Where a 2 mm tether leaves the deck of a drone station, a ceramic eyelet has to be held below the surface, under an opening of 32.4 x 54.4 mm in the 3 mm deck panel. The eyelet has an 8 mm body, 6 mm long, under an 11 mm flange 1.5 mm thick, and sits in the opening's middle with the underside of its flange 7 mm below the panel's underside. A trim frame's collar, 32 x 54 mm with 4 mm corners, comes down through the opening and ends 2 mm below the panel. The frame stands 2 mm above the panel, round a mouth of 28 x 50 mm. The tether pulls with up to 20 N and may leave sideways in any direction; 100 a year, outdoors.

A tether that left the eyelet level would pull it down and sideways by 20 N each, 28 N together, which is the most that the cup can see. That is little, so the cup is simply glued under the panel, and adds no screw heads to the deck.

It is sintered from PA12 powder, as a box with a flat rim 4 mm wide. The rim gives some 700 mm² of glue, loaded with about 0.04 MPa on average.

The cavity is 32.2 x 54.2 mm. The trim's collar enters it with 0.1 mm a side, and so centres the cup while the glue sets. As drawn, both are sintered, and each can be off by 0.3 mm, so the collar is tried first and the cavity rubbed down where it binds.

The cavity is 7 mm deep, which puts the eyelet's flange at its height. The floor is 6 mm thick, so that the eyelet's whole body is held in its 8.1 mm bore, whose mouth has a 0.5 mm lead-in. The bore is reamed to size after sintering.

The eyelet sits too low for a tether that leaves sideways to clear the trim. Its mouth is 10.5 mm below the trim's top, so a tether lower than about 41 degrees across the opening, or 25 along it, rubs on the trim's edge, which is plastic as drawn, and can wear through. The eyelet has to stay below the surface, so the cure lies in the trim: its designer is asked to have it milled from stainless steel, to the same sizes, with the upper edge of its mouth rounded to a 3 mm radius and polished, so that the tether touches only ceramic and smooth steel. The cup fits that trim as it is. Until the steel trim is fitted, the tether can't safely leave in every direction, and that need isn't met.

The model, in OpenSCAD:

```openscad
// Exit cup. The dark well under the surround, which carries the exit eyelet.

$fn = 96;

SURROUND_W = 44;
SURROUND_L = 66;
SURROUND_RIM = 8;
WELL = 13;
LEAD_IN = 0.5;
EYELET = [4, 8, 6];
eps = 0.01;

w = SURROUND_W - 2 * SURROUND_RIM + 4.2;
l = SURROUND_L - 2 * SURROUND_RIM + 4.2;

module rounded_rectangle(x, y, r) {
    offset(r = r)
        square([x - 2 * r, y - 2 * r], center = true);
}

// Chamfer at the mouth of a hole of that diameter, which goes down from z = 0.
module lead_in(d) {
    translate([0, 0, -LEAD_IN - eps])
        cylinder(h = LEAD_IN + 2 * eps, r1 = d / 2 - eps, r2 = d / 2 + LEAD_IN + eps);
}

module cup() {
    difference() {
        translate([0, 0, -WELL])
            linear_extrude(WELL)
                rounded_rectangle(w + 8, l + 8, 8);

        translate([0, 0, EYELET[2] - WELL])
            linear_extrude(WELL - EYELET[2] + eps)
                rounded_rectangle(w, l, 4.1);

        translate([0, 0, -WELL - eps])
            cylinder(h = WELL + 2 * eps, d = EYELET[1] + 0.1);

        translate([0, 0, EYELET[2] - WELL])
            lead_in(EYELET[1] + 0.1);
    }
}

cup();
```
